A hand-turned steel shaft of 19.95 mm moves each support of a balancing machine along its bed, and needs a bearing where it leaves the front of the support's casting. The casting has a 26 mm bore whose axis is 25.9 mm above its sole, and in its front face two M4 threads, 10 mm deep and 38 mm apart, level with that axis and centred on it; measured outward from the casting's front face, the shaft's square for a ratchet spanner begins at 14 mm. The spanner gives 7 N m on a lever of 150 mm, so it pushes sideways with about 50 N, for a few turns at a time, among metal dust and with oil only by hand; 80 bearings a year are needed.

Slow turning under 50 N suits a plain bearing, so collar and bearing are one piece of CuSn12, a hard bronze that wears well. A leaded bronze would put up better with dirt and scant oil, but for a few turns at a time under so small a load this one does. The 20 mm bore leaves the shaft 0.05 mm of play and is 37 mm long, and the pressure is only 50 / (20 x 37) = 0.07 MPa.

It is turned from bar, with spigot and bore finished in one chucking so that they share an axis. The spigot reaches 25 mm into the casting with 0.015 mm of play. A 2 mm undercut behind the collar lets it seat flat.

The collar is 50 mm across, which keeps its edge 0.9 mm above the level of the sole. At 12 mm thick it ends 2 mm short of the shaft's square. The heads of its two M4 screws are sunk 0.5 mm below the face, out of the spanner's way.

The model, in OpenSCAD:

```openscad
// Shaft boss.

$fn = 96;

CRANK_D = 20;
BOSS_D = 50;
BOSS_T = 12;
BOSS_SCREW_PITCH = 38;
BUSH_OD = 26;
BUSH_L = 25;
SCREW_D = 4;
CLEAR = 4.5;      // clearance hole for the M4 screws
COUNTERBORE = 8;  // for their heads
PUSH_FIT = 0.015;
eps = 0.01;

// A body of revolution about z through corners [diameter, z].
module turned(corners) {
    rotate_extrude()
        polygon([for (c = corners) [c[0] / 2, c[1]]]);
}

// A through hole with a counterbore, going down from the top face at z = 0.
module counterbore(depth, sunk = SCREW_D + 0.5) {
    translate([0, 0, -depth - eps])
        cylinder(d = CLEAR, h = depth + 2 * eps);
    translate([0, 0, -sunk])
        cylinder(d = COUNTERBORE, h = sunk + eps);
}

module boss() {
    difference() {
        turned([
            [CRANK_D, 0.5 - BUSH_L],
            [CRANK_D + 1, -BUSH_L],
            [BUSH_OD - 1, -BUSH_L],
            [BUSH_OD - PUSH_FIT, 1 - BUSH_L],
            [BUSH_OD - PUSH_FIT, -2],
            [BUSH_OD - 1, -2],
            [BUSH_OD - 1, 0],
            [BOSS_D, 0],
            [BOSS_D, BOSS_T - 1],
            [BOSS_D - 2, BOSS_T],
            [CRANK_D + 1, BOSS_T],
            [CRANK_D, BOSS_T - 0.5]
        ]);
        for (x = [-BOSS_SCREW_PITCH / 2, BOSS_SCREW_PITCH / 2])
            translate([x, 0, BOSS_T])
                counterbore(BOSS_T);
    }
}

boss();
```
